The steering handle of a walk-along truck tilts on a pivot and also turns about its own post; this part joins the two motions. Heights are from its underside, which rests on a flat seat when the handle is upright. Below are two 6 mm plates, 7 mm apart, that reach from 27 mm ahead of the post's axis to 25 mm behind it. The post's 35 mm neck ends at 10 mm and turns in a flanged bush, 39 mm outside, 26 mm long overall, whose 2 mm flange lies on top at 52 mm. An M6 screw from behind, at 19 mm, keeps the neck in and ends its turn. A magnet holder, 19.9 mm across and 5 mm thick, has its face at 8 mm, below an angle sensor in the neck. Someone may pull with 200 N, 212 mm above the top. 300 a year.

Everything here except one screw lies on the post's axis, so the hub is turned from S235 bar, a steel that the two plates can be welded to. One chucking bores the bush's seat and the magnet's seat in line, which the angle sensor above the magnet depends on.

The outside is 70 mm. That covers the plates' 52 mm length and leaves room for the welds at their ends. The 200 N pull brings about 45 N m into the bush, and the wall around it is 15.5 mm thick.

From the top, a 39 mm bore takes the bush and stops half a millimetre below it, so the flange seats first. It continues at 36 mm, clear of the turning neck, down to a floor at 8 mm. A 20 mm recess in the floor, 5 mm deep, holds the magnet's holder. The M6 thread runs through 17 mm of wall. The flat underside is the stop for the upright handle.

The model, in FreeCAD:

```python
"""Tiller hub."""

import FreeCAD as App
import Part
from FreeCAD import Vector

SEAT_TOP = 814
HUB_D = 70
HUB_TOP = 866
SWIVEL_BUSH = (35, 39, 26, 47, 2)
SWIVEL_SCREW_Z = 833
HUB_FLOOR = 822
CARRIER_SEAT = (20, 5)
AFT = Vector(0, 1, 0)
UP = Vector(0, 0, 1)
DOWN = Vector(0, 0, -1)


def drill(solid, d, point, way, depth):
    """Cuts a cylinder that starts at the point and runs along way."""
    return solid.cut(Part.makeCylinder(d / 2, depth, point, way))


def rims(solid, d, z):
    """The circular edges of diameter d at height z."""
    return [e for e in solid.Edges
            if isinstance(e.Curve, Part.Circle)
            and abs(e.Curve.Radius - d / 2) < 1e-4
            and abs(e.Curve.Center.z - z) < 1e-4]


HUB_H, HUB_BASE, BUSH_END = HUB_TOP - SEAT_TOP, HUB_FLOOR - SEAT_TOP, HUB_TOP - SEAT_TOP + SWIVEL_BUSH[4] - SWIVEL_BUSH[2] - 0.5

hub = Part.makeCylinder(HUB_D / 2, HUB_H)
hub = drill(hub, 36, Vector(0, 0, HUB_BASE), UP, HUB_H - HUB_BASE)
hub = drill(hub, SWIVEL_BUSH[1], Vector(0, 0, BUSH_END), UP, HUB_H - BUSH_END)
hub = hub.makeChamfer(1, rims(hub, HUB_D, 0) + rims(hub, HUB_D, HUB_H))
hub = hub.makeChamfer(0.5, rims(hub, SWIVEL_BUSH[1], HUB_H))
hub = drill(hub, CARRIER_SEAT[0], Vector(0, 0, HUB_BASE), DOWN, CARRIER_SEAT[1])
hub = drill(hub, 6, Vector(0, 0, SWIVEL_SCREW_Z - SEAT_TOP), AFT, HUB_D)

result = hub
Part.show(result)
```
